Design the housing in which a drinks machine whips powder and hot water. Datum: the motor shaft's axis at the wall, z forward, y up.

- Rear: seats on a plate at z 3, over a drum 41.2 mm across with a 38 × 2 O-ring (groove floor 38.5 mm, z 8.3 to 11).
- A locking ring, 52 mm bore and 59 mm inside its skirt, presses back at z 10. A 4 mm pin at x −25.5, reaching z 8.7, sets the angle.
- Impeller: 35 mm across, its disc from z 13.5 to 15.5, the vanes on it up to z 21.5, its hub up to z 22 and a tongue on the hub up to z 29; its 6 mm shaft ends at z 30.
- Above: a bowl's tail enters at z 52, 18.3 mm across, from y 16 down to y 10, with a 16 × 1.5 O-ring (groove floor 16.4 mm).
- Outlet: a nozzle, 12.4 mm across outside, pushes on at y −16.6 from z 37 up to z 46, and pulls off by hand. Its socket is 10.5 mm wide up to z 41.8, with a window 2.4 mm high at the left and right (z 38.5 to 41.6), and 9.6 mm from z 42.7 on, over a 7 × 1.5 O-ring.
- 14 ml/s of drink at up to 90 °C, washed daily. 4,000 a year.

Hot drink and daily washing lead to polypropylene, and three sealed openings in one body lead to a mould with slides.

The rear bore is about 41.9 mm, which squeezes the 2 mm O-ring by 0.3. Around the impeller it is 39.7 mm, 2.3 mm clear of the disc. Further forward it narrows as a cone to the neck, which turns up to meet the bowl. The neck's bore of 18.8 mm squeezes the bowl's ring by 0.3 as well.

A flange 58 mm across and 2.4 mm thick ends at z 10 for the locking ring. A blind slot, 4.3 mm wide, in its rear face takes the pin, so the neck always points up and the outlet lies at the bottom.

The outlet leaves low, at y −16.6, so that the chamber drains almost fully. Its bore narrows from 5.2 to 4.8 mm inward for draft, and 14 ml/s passes there at about 0.8 m/s. Outside are the O-ring groove and two small barbs, sloped both ways, so the nozzle snaps on and pulls off.

The part in CadQuery (millimetres):

```python
"""Whipper chamber."""

import math
import cadquery as cq

WALL_Y = 138  # face of the recess wall
CHUTE_Y = 86
PLATE_T = 3
DRUM_H = 12
LOCK_FACE = 10
CHAMBER_R, NECK_R, NECK_H, OUTLET_DROP, OUTLET_D, OUTLET_BORE, OUTLET_END = 22, 10, 16, 16.6, 9.2, 5.2, 46
BOWL_OUT = WALL_Y - CHUTE_Y  # from the wall to the bowl's axis
BOWL_TAIL = 6
NECK_MOUTH = 19.8
OUTLET_ROOT, OUTLET_GROOVE = 3.6, (OUTLET_END - 3.1, OUTLET_END - 1)  # for an O-ring 7 x 1.5
NOZZLE_BARB = OUTLET_END - 6.8
OUTLET_LAND = 10


def tan(angle):
    return math.tan(math.radians(angle))


def polar(r, angle):
    return r * math.cos(math.radians(angle)), r * math.sin(math.radians(angle))


def groove(land, root, span):
    """The corners of an O-ring's groove in a turned profile."""
    return [(land, span[0]), (root, span[0]), (root, span[1]), (land, span[1])]


def mirrored(half):
    """A whole outline from its right half."""
    return [*half, *[(-x, y) for x, y in reversed(half) if x]]


def turned(profile, plane="XZ", origin=(0, 0, 0)):
    """A profile of (radius, height), revolved about the plane's y axis."""
    return cq.Workplane(plane, origin=origin).polyline(profile).close().revolve(360, (0, 0, 0), (0, 1, 0))


def bullet(at, r0, r1, length):
    """A round end at `at`, with a tube's taper from r0 to r1 below it."""
    return (
        cq.Workplane("XZ", origin=at)
        .moveTo(0, r0)
        .threePointArc(polar(r0, 45), (r0, 0))
        .lineTo(r1, -length)
        .lineTo(0, -length)
        .close()
        .revolve(360, (0, 0, 0), (0, 1, 0))
    )


r, bowl = CHAMBER_R, (0, 0, BOWL_OUT)
outlet = (0, -OUTLET_DROP, 0)


def chamber_room():
    room = turned([(0, PLATE_T), (21.6, PLATE_T), (21, PLATE_T + 2.2), (20.92, DRUM_H + 0.4), (19.9, DRUM_H + 2), (19.8, 23), (10.9, 32.6), (8.1, 35), (0, 35)])
    return room.union(bullet(bowl, 7.8, 8.1, BOWL_OUT - 35))


def chamber_neck():
    return turned([(0, 0), (7.2, 0), (7.7, NECK_H - BOWL_TAIL - 0.2), (9.35, NECK_H - BOWL_TAIL - 0.2), (9.4, NECK_H - 1.5), (NECK_MOUTH / 2, NECK_H), (0, NECK_H)], "XY", bowl)


def chamber_outlet():
    end_r = OUTLET_BORE / 2 - (OUTLET_END - 22) * tan(0.5)
    return turned([(0, 22), (end_r, 22), (OUTLET_BORE / 2, OUTLET_END), (0, OUTLET_END)], origin=outlet)


chamber = turned([(0, PLATE_T), (r + 0.8, PLATE_T), (r + 1, LOCK_FACE - 2.4), (29, LOCK_FACE - 2.4), (29, LOCK_FACE), (r + 0.6, LOCK_FACE), (r, 24), (12.5, 34), (NECK_R, 36), (0, 36)])
chamber = chamber.union(bullet(bowl, NECK_R, NECK_R, BOWL_OUT - 35))
chamber = chamber.union(turned([(0, 0), (NECK_R - 0.6, 0), (12, NECK_H), (0, NECK_H)], "XY", bowl))

flat = (
    cq.Workplane(cq.Plane((0, 3, BOWL_OUT + NECK_R + 0.6), (1, 0, 0), (0, *polar(1, 99))))  # the flat on its front
    .ellipse(6.5, 9.5)
    .copyWorkplane(cq.Workplane("XY", origin=(0, 2, BOWL_OUT + 1)))
    .ellipse(8.5, 10.5)
    .loft()
)
chamber = chamber.union(flat)

chamber = chamber.union(
    turned([(0, 20), (OUTLET_D / 2, 20), *groove(OUTLET_D / 2, OUTLET_ROOT, OUTLET_GROOVE), (OUTLET_D / 2, OUTLET_END - 0.5), (OUTLET_D / 2 - 0.5, OUTLET_END), (0, OUTLET_END)], origin=outlet)
)
land = [(0, NOZZLE_BARB - 2), (OUTLET_LAND / 2, NOZZLE_BARB - 2), (OUTLET_LAND / 2, NOZZLE_BARB + 2), (OUTLET_D / 2 - 0.2, NOZZLE_BARB + 3.2), (0, NOZZLE_BARB + 3.2)]
chamber = chamber.union(turned(land, origin=outlet))
barb = [(-0.2, NOZZLE_BARB - 1.1), (0.75, NOZZLE_BARB), (0.75, NOZZLE_BARB + 0.4), (-0.2, NOZZLE_BARB + 1.9)]  # sloped both ways, so that the nozzle pulls off
chamber = chamber.union(
    cq.Workplane("XZ", origin=outlet)
    .polyline(mirrored([(OUTLET_LAND / 2 + out, z) for out, z in barb]))
    .close()
    .extrude(1, both=True)
)

chamber = chamber.cut(chamber_room()).cut(chamber_neck()).cut(chamber_outlet())
pin_slot = (
    cq.Workplane("XY", origin=(-30, 0, LOCK_FACE - 3))
    .box(30 - r - 1.1, 2 * 2.15, 3 - 1.1, centered=(False, True, False))
)
chamber = chamber.cut(pin_slot)  # takes the base's pin

result = chamber
```
